This part steadies the top of a lift's 16 mm lead screw, which is held endwise at its foot, so the top bearing must be free to shift along the axis. Heights count from the lifted mast's foot plate at the top of its travel: the 10 x 26 x 8 mm ball bearing sits from 10 to 18 mm, a 6 mm rubber stop ring of 22 mm bore and 36 mm outside fills the space below the part, and a deck closes the room at 24 mm; the lift's upright plate stands 26 mm behind the screw's axis with two 5.5 mm holes, 42 mm apart at 14 mm, and the mast's cover slides past 22 mm in front. On overrun the mast presses the stop ring upward with up to 400 N, in 200 robots a year.

Two jobs meet in one block: a floating bearing seat and an end stop. The seat is 26.02 mm in diameter and 13.5 mm deep, in a block 16 mm high. The bearing stands 1.5 mm clear of its floor and 4 mm below its top, so it can follow the screw both ways. A 0.5 mm chamfer leads it in.

The bore below is 22 mm. It clears the thread by 3 mm all round and matches the stop ring's bore, so the rubber is backed over its whole face.

The 400 N act 26 mm from the plate and tip the block about its top edge, 8 mm above the screws: 400 × 26 / 8 = 1,300 N, shared by two M5 screws in threads 11.5 mm deep. Milled 6061 aluminium carries that easily. The front ends 19 mm from the axis, which leaves 6 mm of wall and 3 mm to the mast's cover.

The part in build123d (millimetres):

```python
"""Steady block. z = 0 is its underside, 6 mm above the lifted mast's foot plate; the screw's axis is x = y = 0, and the lift plate lies toward +y."""

from math import cos, radians, sin
from build123d import *

DECK_T = 6
POST = 30
POST_Y = 155
LIFT_Y = POST_Y - POST / 2 - DECK_T  # the lift plate's front
LIFT_PLATE_Z = (275, 1050)
SCREW_Y = 108
FOOT_Z, FOOT_T = 1020, 8
MAST_Z = FOOT_Z + FOOT_T
SUPPORT_W, SUPPORT_FRONT, SUPPORT_SCREWS = 54, 19, 42
BUFFER_T = 6
STEADY_Z = (MAST_Z + BUFFER_T, LIFT_PLATE_Z[1])
STEADY_BORES = [(22, STEADY_Z[1] - STEADY_Z[0]), (26.02, 13.5)]  # 6000 bearing, floating clear of the seat's floor
LEAD_IN = 0.5
DOWN = (Align.CENTER, Align.CENTER, Align.MAX)
SIDES = (1, -1)
PITCH = {3: 0.5, 4: 0.7, 5: 0.8, 6: 1, 8: 1.25, 10: 1.5}


def polar(r, az):
    return (r * sin(radians(az)), -r * cos(radians(az)))


def both(points):
    """Points and their mirror images across x = 0."""
    return [(s * x, y) for x, y in points for s in SIDES]


def mirrored(half):
    """The whole outline from its right half."""
    return [*half, *[(-x, *rest) for x, *rest in reversed(half)]]


def facing(az, r=0, z=0):
    """An upright plane that looks outward at an azimuth; its y is up."""
    return Plane((*polar(r, az), z), x_dir=(*polar(1, az + 90), 0), z_dir=(*polar(1, az), 0))


def outline(corners):
    with BuildSketch() as sketch:
        Polygon(*[c[:2] for c in corners], align=None)
        for x, y, *radius in corners:
            if radius:
                fillet(sketch.vertices().sort_by_distance((x, y, 0))[0], radius[0])
    face = sketch.face()
    return face if face.normal_at().Z > 0 else -face


def prism(corners, z0, z1, plane=Plane.XY):
    with BuildPart() as part:
        with BuildSketch(plane.offset(z0)):
            add(outline(corners) if isinstance(corners, list) else corners)
        extrude(amount=z1 - z0)
    return part.part


def holes(points, d, depth, plane=Plane.XY):
    """Holes in the piece being built, from a plane into the material behind it."""
    with Locations(*[plane.location * Pos(p) for p in points]):
        Cylinder(d / 2, depth, align=DOWN, mode=Mode.SUBTRACT)


def tapped(points, d, depth, plane=Plane.XY):
    """Blind metric threads, drilled three pitches deeper."""
    holes(points, d, depth, plane)
    holes(points, round(d - PITCH[d], 1), depth + 3 * PITCH[d], plane)


def level(z):
    return Plane.XY.offset(z)


def support_outline():
    return outline(mirrored([(SUPPORT_W / 2, -SUPPORT_FRONT, 6), (SUPPORT_W / 2, LIFT_Y - SCREW_Y)]))


height = STEADY_Z[1] - STEADY_Z[0]
bores = STEADY_BORES

with BuildPart() as part:
    add(prism(support_outline(), 0, height))
    for d, depth in bores:
        holes([(0, 0)], d, depth, level(height))
    chamfer(part.faces().sort_by(Axis.Z)[-1].inner_wires()[0].edges(), LEAD_IN)
    tapped(both([(SUPPORT_SCREWS / 2, height / 2)]), 5, 11.5, facing(180, LIFT_Y - SCREW_Y))

result = part.part
```
